- Wipe mud and cuttings from a steel bore of 346 mm without scoring it.
- Radii are from the brush's axis. The bristle stands in a 2.6 mm hole, from radius 27 to 34 mm, in a plastic core.
- Behind the hole is a groove 5 mm wide, from radius 25 to 27 mm; a shaft of 24.75 mm radius closes it.
- At radius 43 mm it passes a hole, at least 3.2 mm wide, in a thin steel sleeve.
- The brush may run up to 9.2 mm off centre, and every bristle must still reach the wall.
- It must not pull out, yet the crew's workshop must be able to replace it.
- Seawater, up to 120 rpm.
- 4,000 a year.

Nylon is much softer than the seal faces and tough enough to bend at every turn. Extruded nylon 6.12 filament of 2.5 mm fits the hole with 0.1 mm for swelling, so the only work is cutting it to length.

The wall is at 173 mm, and the brush may be 9.2 mm off centre, so the tip must reach beyond 182.2 mm. I set it at 183 mm. From the underside of the head, at 26.9 mm, that makes 156.1 mm. Pushed back against the shaft, the bristle still reaches 182.65 mm.

The head holds it without glue. Once the filament stands in the core, about 4.6 mm of spare tail is melted into a disc 4 mm across and 1.8 mm high. It cannot pass the 2.6 mm hole, and it lies within the 2 mm groove, clear of the shaft. To replace a bristle, the head is cut off and the filament drawn out.

CAD program (build123d, mm):

```python
"""Bristle. Origin under its head."""

from build123d import *

BRUSH_D = 366
BRISTLE_D = 2.5
HEAD_D = 4
HEAD_H = 1.8
GROOVE_D = 54
ROOT_R = GROOVE_D / 2 - 0.1
BRISTLE_L = BRUSH_D / 2 - ROOT_R
UP = (Align.CENTER, Align.CENTER, Align.MIN)
DOWN = (Align.CENTER, Align.CENTER, Align.MAX)

with BuildPart() as bristle:
    Cylinder(BRISTLE_D / 2, BRISTLE_L, align=UP)
    Cylinder(HEAD_D / 2, HEAD_H, align=DOWN)

result = bristle.part
```
